This housing, 1,000 a year, bends ±115° in a robot's fork, 83 mm wide, and joins three units round a greased mitre-gear pair; all distances are from the point where bend and tool axes cross. On one side a reducer's output, 38 mm across with six M5 threads and a 4 mm dowel on a 27 mm circle, ends 26 mm out, and its fixed 63 mm case 29 mm out; on the other a trunnion has a 37 mm spigot and a flange seated 38 mm out with six M4 screws on a 46 mm circle. Ahead, at 61 mm, sits the tool reducer with a 48 mm pilot 3 mm long and six M4 on a 71 mm circle, and behind it a 36 mm bearing sleeve with a flange 47 mm across and 6 mm thick, which must be sealed; the bend drive peaks at 44 N·m. The M5 screws' heads bear on a 2 mm steel plate inside the housing. To zero the bend, a 5 mm gauge pin comes through the fork on the reducer's side, 48.5 mm ahead and 15.8 mm up.

Three round seats at right angles with a hollow middle suit a sand casting. A356, heat-treated to T6, keeps the moving mass low. The seats are then milled.

The nose, 79 mm wide, is the widest place and keeps 2 mm free on each side. A 37 mm bore from the trunnion's side and a 36 mm bore from the front meet as the gear room. The first stops at a 4 mm web, which is screwed and dowelled to the reducer's output. At 44 N·m each M5 must clamp with 44 / (6 × 0.0135 × 0.12) = 4.5 kN.

Round the output, a 66 mm recess clears the fixed case by 1.5 mm, and by 1 mm at its floor. The front seat is 48 mm across and 9.1 mm deep for flange and pilot together, with a step below for an O-ring.

Two M10 ports, above and below, let grease in and out. A 6 mm reamed hole beside the trunnion's bore clocks the casting for later cuts.

CAD program (CadQuery, mm):

```python
"""Wrist body."""

import math
import cadquery as cq

TAP_DRILL = {4: 3.3, 10: 8.5}
CLEARANCE = {5: 5.5}
STACK = 0.1  # a trapped flange is so much thinner than its recess, so that the screwed faces seat
LEAD_IN = 0.5
DOWEL = 4  # ISO 2338, half in each piece
ZERO_PIN = 5  # to zero an axis, a gauge pin is put through the holes, or laid in the flutes, of its two links

UNIT_FLANGE, UNIT_PILOT, UNIT_BODY, UNIT_OUTPUT = 79, 48, 63, 38
O_GROOVE = (1.6, 2.8)
PLUG = 10
PLUG_LENGTH = 10
FORK_RADIUS = 56
FORK_RIM = 10
WRIST_RADIUS, WRIST_HALF, WRIST_NOSE, GEAR_ROOM = 38, 38, 61, 37
WRIST_WEB = 4
WEB_FACE = WRIST_HALF - 60
SCREW, SCREW_DEPTH, SCREW_DRILLED = 4, 10, 12


def far(x, y, z):
    return cq.Workplane(cq.Plane((x, y, z), (1, 0, 0), (0, 1, 0)))


def polar(radius, angle):
    return radius * math.cos(math.radians(angle)), radius * math.sin(math.radians(angle))


def turn(profile, axis, origin=(0, 0, 0)):
    """Revolves an (x, y) profile about an axis through the origin."""
    return cq.Workplane("XY", origin=origin).polyline(profile).close().revolve(360, (0, 0, 0), axis)


def reamed(origin, d, depth, inward, above=0):
    """A blind reamed hole along y, with the cone of a 118 degree drill."""
    pilot = d - 0.2
    drilled = depth + 0.6
    profile = [(0, -above), (d / 2, -above), (d / 2, depth), (pilot / 2, depth), (pilot / 2, drilled), (0, drilled + 0.3 * pilot)]
    return turn([(r, inward * y) for r, y in profile], (0, 1, 0), origin)


# The drum lies along y, and the nose looks to +x
drum = turn(
    [(0, -WRIST_HALF), (WRIST_RADIUS, -WRIST_HALF), (WRIST_RADIUS + 3, 0), (WRIST_RADIUS, WRIST_HALF), (0, WRIST_HALF)],
    (0, 1, 0),
)
nose = turn(
    [(0, 0), (0, WRIST_RADIUS - 2), (36, WRIST_RADIUS - 2), (44, UNIT_FLANGE / 2), (WRIST_NOSE, UNIT_FLANGE / 2), (WRIST_NOSE, 0)],
    (1, 0, 0),
)

# Stepped bores. Steps in fits locate something, and have a lead-in.
drive_r, output_r = (UNIT_BODY + 3) / 2, UNIT_OUTPUT / 2
drive_seat = turn(
    [
        (0, 0),
        (drive_r, 0),
        (drive_r, 10),
        (output_r + LEAD_IN, 10),
        (output_r, 10 + LEAD_IN),
        (output_r, 12),
        (0, 12),
    ],
    (0, 1, 0),
    (0, -WRIST_HALF, 0),
)

gear_r = GEAR_ROOM / 2
trunnion_seat = turn(
    [(0, 0), (gear_r + LEAD_IN, 0), (gear_r, -LEAD_IN), (gear_r, -60), (0, -60)],
    (0, 1, 0),
    (0, WRIST_HALF, 0),
)

pilot_r, room_r = UNIT_PILOT / 2, (GEAR_ROOM - 1) / 2
groove_r, groove_floor = room_r + O_GROOVE[1], 9 + O_GROOVE[0]
nose_seat = turn(
    [
        (0, 0),
        (0, pilot_r + LEAD_IN),
        (-LEAD_IN, pilot_r),
        (-9 - STACK, pilot_r),
        (-9 - STACK, groove_r),
        (-groove_floor, groove_r),
        (-groove_floor, room_r + LEAD_IN),
        (-groove_floor - LEAD_IN, room_r),
        (-WRIST_NOSE, room_r),
        (-WRIST_NOSE, 0),
    ],
    (1, 0, 0),
    (WRIST_NOSE, 0, 0),
)

body = drum.union(nose).cut(drive_seat).cut(trunnion_seat).cut(nose_seat)

# Output screws and dowel, through the web
body = (
    body.copyWorkplane(far(0, WEB_FACE, 0))
    .polarArray(27 / 2, 30, 360, 6)
    .hole(CLEARANCE[5], WRIST_WEB)
)
body = (
    body.copyWorkplane(far(0, WEB_FACE, 0))
    .pushPoints([(-27 / 2, 0)])
    .hole(DOWEL, WRIST_WEB)
)

# Tapped holes for the trunnion and for the case on the nose
body = (
    body.copyWorkplane(far(0, WRIST_HALF, 0))
    .polarArray(46 / 2, 30, 360, 6)
    .cboreHole(TAP_DRILL[SCREW], SCREW, SCREW_DEPTH, SCREW_DRILLED)
)
body = (
    body.copyWorkplane(cq.Workplane("YZ", origin=(WRIST_NOSE, 0, 0)))
    .polarArray(71 / 2, 0, 360, 6)
    .cboreHole(TAP_DRILL[SCREW], SCREW, SCREW_DEPTH, SCREW_DRILLED)
)

# Datum hole, under the trunnion's flange
body = body.cut(reamed((-50 / 2, WRIST_HALF, 0), 6, 8, -1))

# Zero hole, in the middle of the fork's rim, where the gauge pin's other hole lies
J5_ZERO_X, J5_ZERO_Z = polar(FORK_RADIUS - FORK_RIM / 2, 18)
body = body.cut(reamed((J5_ZERO_X, -36, J5_ZERO_Z), ZERO_PIN, 5, 1, above=2))

# Grease in and out: a tapped mouth and a passage to the grease room, for each plug
for side in (1, -1):
    mouth = cq.Plane((0, 0, side * (WRIST_RADIUS + 4)), (0, 1, 0), (0, 0, side))
    body = (
        body.copyWorkplane(cq.Workplane(mouth))
        .pushPoints([(0, 0)])
        .cboreHole(TAP_DRILL[PLUG], PLUG, PLUG_LENGTH + 3 + 2, 24 + 2)
    )

result = body
```
